In a die bonder's loader, a picker lifts lead frames off a stack. A horizontal actuator carries a vertical one. This part joins them. The datum is the middle of the horizontal actuator's saddle face, which stands upright.

- Saddle: 52 mm along its travel, 40 mm high, with M4 threads 21 mm to each side and 14 mm above and below the middle.
- Vertical actuator: its foot is 40 mm wide and reaches from 98 mm above to 108 mm below the middle. Its four M4 screws sit 14 mm to each side, 74 mm above and 84 mm below, and need a thread.
- A sheet arm for the cable chain lies on the saddle's side of the part, with two M4 screws 10 mm to each side, 46 mm above the middle.
- Load: the suction cups can press with 250 N, 64 mm in front of the vertical actuator's foot.
- 300 pieces a year.

Two actuators cross here, and each has its own screw pattern, so a plate between them is enough. I mill it from 6061, 52 x 178 mm and 12 mm thick. It is as wide as the saddle is long, and runs 10 mm past the vertical actuator's screws at both ends.

The vertical actuator's foot covers part of the saddle's screws. Their heads therefore sink 4.5 mm into the plate, which leaves 7.5 mm under them. The actuator's four screws and the chain arm's two go into M4 threads that are cut right through.

At 250 N the cups load the plate with 250 x 64 = 16,000 N mm. Over the 158 mm between the actuator's screws that is a pair of forces of about 100 N. Each acts at most 70 mm from the nearest saddle screws, where 34 mm of full thickness remain between the counterbores: 100 x 70 / (34 x 12² / 6) = 9 N/mm². The thickness is there for threads and sunk heads.

CAD program (OpenSCAD, mm):

```openscad
// Picker adapter. The middle of the saddle's face is at x = 0, y = 0, z = 58.
// y points down, and z out of that face toward the vertical actuator.

$fn = 96;
eps = 0.01;

// M4 screws
SIZE = 4;
CLEARANCE = 4.5;
CAP_HEAD = 7;

CHAIN = [28, 15];
CHAIN_R = 48;
CHAIN_HIGH = 2 * CHAIN_R + CHAIN[1];
CHAIN_SPAN = CHAIN_HIGH + 1;
CHAIN_ARM = 90;  // from the outer corner to the screws
CHAIN_ARM_HOLES = 20;
SHORT_STAGE = 120;
STAGE_TOP = 58;
STAGE_HOME = 35;
SADDLE_L = 52;
SADDLE_HOLES = [42, 28];
STAGE_FEET = 28;
STAGE_FOOT_IN = 16;

BRACKET_T = 2;
PICKER_BEAM_Z = 1385;
ADAPTER_T = 12;
ADAPTER_RISE = 90;
PICKER_POST_TOP = PICKER_BEAM_Z + 22;
CHAIN_ARM_Z = PICKER_POST_TOP + CHAIN_SPAN + BRACKET_T;  // its outer corner, over the adapter's back

ADAPTER_Y = [6 - ADAPTER_RISE, 184 - ADAPTER_RISE];
ADAPTER_R = 4;
SADDLE_SINK = 4.5;

function pair(apart, middle = 0) = [middle - apart / 2, middle + apart / 2];

// A box, with radius r on the edges along z.
module block(x, y, z, r) {
    translate([x[0], y[0], z[0]])
        linear_extrude(z[1] - z[0])
            offset(r) offset(delta = -r)
                square([x[1] - x[0], y[1] - y[0]]);
}

// Clearance hole and counterbore, sunk from the vertical actuator's side.
module drill(sink) {
    translate([0, 0, STAGE_TOP - eps])
        cylinder(d = CLEARANCE, h = ADAPTER_T + 2 * eps);
    translate([0, 0, STAGE_TOP + ADAPTER_T - sink])
        cylinder(d = CAP_HEAD + 1, h = sink + eps);
}

// Tapped hole through the adapter.
module tap() {
    translate([0, 0, STAGE_TOP - eps])
        cylinder(d = SIZE, h = ADAPTER_T + 2 * eps);
}

module adapter() {
    difference() {
        block(pair(SADDLE_L), ADAPTER_Y, [STAGE_TOP, STAGE_TOP + ADAPTER_T], ADAPTER_R);

        // saddle screws
        for (x = pair(SADDLE_HOLES[0]), y = pair(SADDLE_HOLES[1]))
            translate([x, y, 0]) drill(SADDLE_SINK);

        // stage screws
        for (x = pair(STAGE_FEET),
             y = [STAGE_FOOT_IN, SHORT_STAGE + 2 * STAGE_HOME - STAGE_FOOT_IN])
            translate([x, y - ADAPTER_RISE, 0]) tap();

        // chain arm screws
        for (x = pair(CHAIN_ARM_HOLES))
            translate([x, PICKER_BEAM_Z - (CHAIN_ARM_Z - CHAIN_ARM), 0]) tap();
    }
}

adapter();
```
